This bracket closes the rear of a servo motor's stator, holds the rear bearing and carries the encoder. Take z rearward from the stator's rear face; x and y start at the shaft's axis.

- Stator: 79.8 mm square, 49 mm register bore 3.7 deep, O-ring outside it. An earth post, 4.5 across, stands 2.3 proud at (-7.6, 28.2) and takes an M3 screw with a 6 mm washer.
- Bearing 32 x 10 from z -8 to 2, sliding, with a wave washer 1.5 high behind it. The balance plate behind the rotor's core ends at z -10; the shaft, 12 across in the bearing, runs on to the encoder.
- Encoder base: 54 across, seated at z 7, pilot for a 20 bore, M3 x 8 screws at (±21.5, 0) through a 2 mm floor.
- Cover: seated at z 7, 72 bore 4.6 deep, 69 x 1.5 O-ring, M3 screws at (-22.5, 35.4) and each quarter turn.
- M4 tie screws at (-35.4, 21.5) and each quarter turn; heads 7 x 2.8 on 0.5 washers, below z 7.
- Keep 10 mm columns free at (±31.8, ±31.8).

Bearing load 170 N, preload 60 N. Yearly need: 50,000.

Bearing, encoder and stator must share one axis, so one casting holds all three seats. It is A380, die-cast near to size, then turned from both sides, drilled and tapped.

The bearing sits mostly inside the stator, in a boss 38 mm across with a 3 mm wall. The plate itself can then be only 7 mm thick. Behind it, pockets go down to a 2.5 mm web and leave six 2.2 mm ribs, plus a boss at each encoder screw that gives 6.8 mm of thread.

A rear spigot of 71.7 mm, 4.3 mm high, guides the cover. Its groove leaves 1.15 mm for the 1.5 mm cord, a squeeze of 23%. The front register is 48.97 mm in the stator's 49.

The tie screws' heads lie in recesses with their seat at z 3.4, so they end at 6.7, under the cover. The earth post's hole has 0.2 mm of play and also clocks the bracket. Notched corners free the four columns.

The model, in FreeCAD:

```python
"""Rear bracket, with z 0 on the stator's rear face; BODY_Z, BRACKET_Z and REAR_BEARING_Z count from the motor's mounting face."""

import math
import FreeCAD as App
import Part
from FreeCAD import Vector

BODY_Z, BODY_L = 8.5, 73
BRACKET_Z, BRACKET_T = BODY_Z + BODY_L, 7
FRAME = 80
BODY_HALF, NOTCH_DEPTH, LUG_R, NOTCH_R = 39.9, 13.5, 4, 6  # the notch clears an M6 socket head
CAST_DRAFT = 1.5
CORE_DRAFT = 3
STOCK = 0.4  # on cast faces that are machined
REGISTER_D, REGISTER_L, REGISTER_PLAY = 49, 3.5, 0.03  # the bracket's register
REAR_BEARING, REAR_BEARING_Z = (12, 32, 10, 18.4), 73.5  # 6201, sealed
WAVE_GAP = 1.5
GROOVE_W = 2
GROOVE_DEPTH = 1.15
POST_R = 29.2
POST_ANGLE = 105
POST_SPIGOT = 4.5
POST_PLAY = 0.2
TIE_AT = (-35.4, 21.5)
TIE_SEAT = 3.4
TIE_RECESS_R = 4.6
TIE_HOLE = 4.3
COVER_SCREW_AT = (-22.5, 35.4)
WEB_T, BRACKET_RIB, REAR_BOSS_D, REAR_BOSS_L, SHAFT_HOLE = 2.5, 2.2, 38, 8.5, 20
SPIGOT_D, SPIGOT_IN, SPIGOT_L, ENCODER_SEAT_D = 71.7, 66, 4.3, 57
BASE_SCREW_R, BASE_SCREW_ANGLES, BOSS_D = 21.5, (0, 180), 6.5
COVER_BORE = 72
POCKET_R = 1.2
ORIGIN, UP = Vector(0, 0, 0), Vector(0, 0, 1)


def polar(r, degrees):
    return r * math.cos(math.radians(degrees)), r * math.sin(math.radians(degrees))


def pinwheel(x, y):
    return [(x, y), (-y, x), (-x, -y), (y, -x)]


def section(points, z=None):
    """A closed outline in the XZ plane, or level at z; a third number rounds that corner."""
    corners = [Vector(p[0], 0, p[1]) if z is None else Vector(p[0], p[1], z) for p in points]
    bends = []
    for i, p in enumerate(points):
        c = corners[i]
        if len(p) > 2:
            a = (corners[i - 1] - c).normalize()
            b = (corners[(i + 1) % len(corners)] - c).normalize()
            half = a.getAngle(b) / 2
            reach = p[2] / math.tan(half)
            middle = c + (a + b).normalize() * (p[2] / math.sin(half) - p[2])
            bends.append((c + a * reach, middle, c + b * reach))
        else:
            bends.append((c, None, c))
    edges = []
    for i, (start, middle, end) in enumerate(bends):
        edges.append(Part.LineSegment(bends[i - 1][2], start).toShape())
        if middle is not None:
            edges.append(Part.Arc(start, middle, end).toShape())
    return Part.Wire(edges)


def turned(points):
    """A section revolved about Z."""
    return Part.Face(section(points)).revolve(ORIGIN, UP, 360)


def lean(length, degrees):
    """How far a drafted side leans in over a length."""
    return length * math.tan(math.radians(degrees))


def drafted(bottom, top):
    return Part.makeLoft([bottom, top], True, True)


def housing_outline(half, z):
    """The square with notched corners that body, bracket and cover share."""
    less = BODY_HALF - half
    wall = half - NOTCH_DEPTH
    corner = [(half, wall, LUG_R - less), (wall, wall, NOTCH_R + less), (wall, half, LUG_R - less)]
    return section([(*pinwheel(x, y)[k], r) for k in range(4) for x, y, r in corner], z)


def arc(centre, start, end):
    """The shorter arc about a centre."""
    a, b = start - centre, end - centre
    return Part.Arc(start, centre + (a + b).normalize() * a.Length, end).toShape()


def pocket_outline(core, r, z):
    """The outline that runs at a distance r around a core.

    The core lists the centres of the rounded corners, counterclockwise, each with
    the centre of the arc that follows it, or None for a straight side.
    """
    lift = Vector(0, 0, z)
    sides = []
    for i, (a, centre) in enumerate(core):
        b = core[(i + 1) % len(core)][0]
        if centre is None:
            out_a = out_b = (b - a).cross(UP).normalize()
        else:
            way = 1 if (a - centre).cross(b - centre).z > 0 else -1
            out_a = (a - centre).normalize() * way
            out_b = (b - centre).normalize() * way
            centre = centre + lift
        sides.append((a + out_a * r + lift, b + out_b * r + lift, centre))
    edges = []
    for i, (start, end, centre) in enumerate(sides):
        following = (i + 1) % len(core)
        if centre is None:
            edges.append(Part.LineSegment(start, end).toShape())
        else:
            edges.append(arc(centre, start, end))
        edges.append(arc(core[following][0] + lift, end, sides[following][0]))
    return Part.Wire(edges)


TIES, COVER_SCREWS = pinwheel(*TIE_AT), pinwheel(*COVER_SCREW_AT)
POST_AT = polar(POST_R, POST_ANGLE)
BASE_SCREWS = [polar(BASE_SCREW_R, a) for a in BASE_SCREW_ANGLES]
REGISTER_R = (REGISTER_D - REGISTER_PLAY) / 2
WAVE_SEAT = REAR_BEARING_Z + REAR_BEARING[2] + WAVE_GAP - BRACKET_Z


def encoder_pockets(back):
    """Six pockets behind the web, which leave ribs and two bosses for the encoder"""
    near, far = REAR_BOSS_D / 2 + POCKET_R, SPIGOT_IN / 2 - POCKET_R
    aside = BRACKET_RIB / 2 + POCKET_R
    around = BOSS_D / 2 + POCKET_R

    def beside(r, rib, side):
        return Vector(*polar(r, rib + side * math.degrees(math.asin(aside / r))), 0)

    plain = [(beside(far, 60, 1), ORIGIN), (beside(far, 120, -1), None),
             (beside(near, 120, -1), ORIGIN), (beside(near, 60, 1), None)]

    # Beside a boss, one corner lies against the bearing boss and one against the rib
    screw = Vector(BASE_SCREW_R, 0, 0)
    x = (near ** 2 + BASE_SCREW_R ** 2 - around ** 2) / (2 * BASE_SCREW_R)
    inner = Vector(x, math.sqrt(near ** 2 - x ** 2), 0)
    outer = Vector(BASE_SCREW_R + math.sqrt(around ** 2 - aside ** 2), aside, 0)
    bossed = [(beside(far, 0, 1), ORIGIN), (beside(far, 60, -1), None),
              (beside(near, 60, -1), ORIGIN), (inner, screw), (outer, None)]

    pockets = []
    for core in (plain, bossed):
        pocket = drafted(pocket_outline(core, POCKET_R, back),
                         pocket_outline(core, POCKET_R - lean(back - WEB_T, CORE_DRAFT), WEB_T))
        floor = [e for e in pocket.Edges if abs(e.CenterOfMass.z - WEB_T) < 0.01]
        pockets.append(pocket.makeFillet(0.6, floor))
    pockets.append(pockets[1].mirror(ORIGIN, Vector(0, 1, 0)))
    return pockets + [pocket.rotated(ORIGIN, UP, 180) for pocket in pockets]


def recess_outline(less, z):
    right, low = TIE_AT[0] + TIE_RECESS_R - less, TIE_AT[1] - TIE_RECESS_R + less
    size, r = 16 - 2 * less, TIE_RECESS_R - less
    return section([(right, low, r), (right, low + size, r), (right - size, low + size, r), (right - size, low, r)], z)


def bracket_casting():
    front, back, top = -STOCK, BRACKET_T + STOCK, BRACKET_T + SPIGOT_L + STOCK
    boss, seat, register = REAR_BOSS_D / 2, REAR_BEARING[1] / 2 - STOCK, REGISTER_D / 2 + STOCK
    p = drafted(housing_outline(BODY_HALF, front), housing_outline(BODY_HALF - lean(back - front, CAST_DRAFT), back))
    spigot = SPIGOT_D / 2 + STOCK
    p = p.fuse(Part.makeCone(spigot, spigot - lean(SPIGOT_L, 2), SPIGOT_L, Vector(0, 0, back))).removeSplitter()
    p = p.cut(turned([(0, top), (SPIGOT_IN / 2 + 0.6, top), (SPIGOT_IN / 2 + 0.4, back), (0, back)])).removeSplitter()
    p = p.cut(encoder_pockets(back))
    # Bearing boss and register ring
    ring = turned([(0, front), (register, front), (register - 0.15, -REGISTER_L), (register - 2.7, -REGISTER_L), (register - 3, front - 0.2, 0.8), (boss + 0.3, front - 0.2, 0.8),
                   (boss, -REAR_BOSS_L - STOCK), (0, -REAR_BOSS_L - STOCK)])
    p = p.fuse(ring).removeSplitter()
    for a in BASE_SCREW_ANGLES:
        p = p.fuse(Part.makeCone(BOSS_D / 2 - 0.2, BOSS_D / 2, REGISTER_L, Vector(*polar(BASE_SCREW_R - 0.6, a), -REGISTER_L)))
    p = p.removeSplitter()
    p = p.cut(turned([(0, -REAR_BOSS_L - STOCK), (seat + 0.1, -REAR_BOSS_L - STOCK), (seat - 0.5, WAVE_SEAT - STOCK, 0.8), (SHAFT_HOLE / 2 - STOCK, WAVE_SEAT - STOCK), (SHAFT_HOLE / 2 - STOCK - 0.3, back), (0, back)]))
    # Recesses for the heads of the tie screws
    recess = drafted(recess_outline(0, back), recess_outline(lean(back - TIE_SEAT, CORE_DRAFT), TIE_SEAT))
    p = p.cut([recess.rotated(ORIGIN, UP, 90 * k) for k in range(4)])
    return p.removeSplitter()


BRACKET_SPIGOT = [(SPIGOT_D / 2 - 0.3, BRACKET_T + SPIGOT_L), (SPIGOT_D / 2, BRACKET_T + SPIGOT_L - 0.4), (SPIGOT_D / 2, BRACKET_T)]
BRACKET_REGISTER = [(REGISTER_R - 0.4, -REGISTER_L), (REGISTER_R, -REGISTER_L + 0.4), (REGISTER_R, 0)]
BRACKET_BORE = [(REAR_BEARING[1] / 2 + 0.5, -REAR_BOSS_L), (REAR_BEARING[1] / 2, -REAR_BOSS_L + 0.5), (REAR_BEARING[1] / 2, WAVE_SEAT), (SHAFT_HOLE / 2, WAVE_SEAT), (SHAFT_HOLE / 2, BRACKET_T)]
SPIGOT_GROOVE_Z, SPIGOT_GROOVE_D = BRACKET_T + 1.3, COVER_BORE - 2 * GROOVE_DEPTH
BASE_THREAD_L, BASE_DRILL_L = 6.8, 8


def hole(at, r, depth):
    """A hole down from the bracket's rear face."""
    return Part.makeCylinder(r, depth, Vector(at[0], at[1], BRACKET_T - depth))


inside = ENCODER_SEAT_D / 2
p = bracket_casting()
p = p.cut(turned([(0, FRAME), (0, BRACKET_T), (inside, BRACKET_T), (inside, BRACKET_T + SPIGOT_L), *BRACKET_SPIGOT, (FRAME, BRACKET_T), (FRAME, FRAME)]))
p = p.cut(turned([(0, -FRAME), (0, BRACKET_T), *BRACKET_BORE[::-1], (REAR_BOSS_D / 2 + 0.5, -REAR_BOSS_L), (REAR_BOSS_D / 2 + 0.5, -REGISTER_L), *BRACKET_REGISTER, (FRAME, 0), (FRAME, -FRAME)]))
groove_at = Vector(0, 0, SPIGOT_GROOVE_Z)
groove = Part.makeCylinder(SPIGOT_D / 2 + 1, GROOVE_W, groove_at).cut(Part.makeCylinder(SPIGOT_GROOVE_D / 2, GROOVE_W, groove_at))
p = p.cut(groove)

holes = [hole(at, TIE_HOLE / 2, BRACKET_T) for at in TIES]
holes += [hole(at, 3 / 2, BRACKET_T) for at in COVER_SCREWS]
holes.append(hole(POST_AT, (POST_SPIGOT + POST_PLAY) / 2, BRACKET_T))
for at in BASE_SCREWS:
    holes.append(hole(at, 3 / 2, BASE_THREAD_L).fuse(hole(at, 2.5 / 2, BASE_DRILL_L)).removeSplitter())
p = p.cut(holes)

result = p.removeSplitter()
Part.show(result)
```
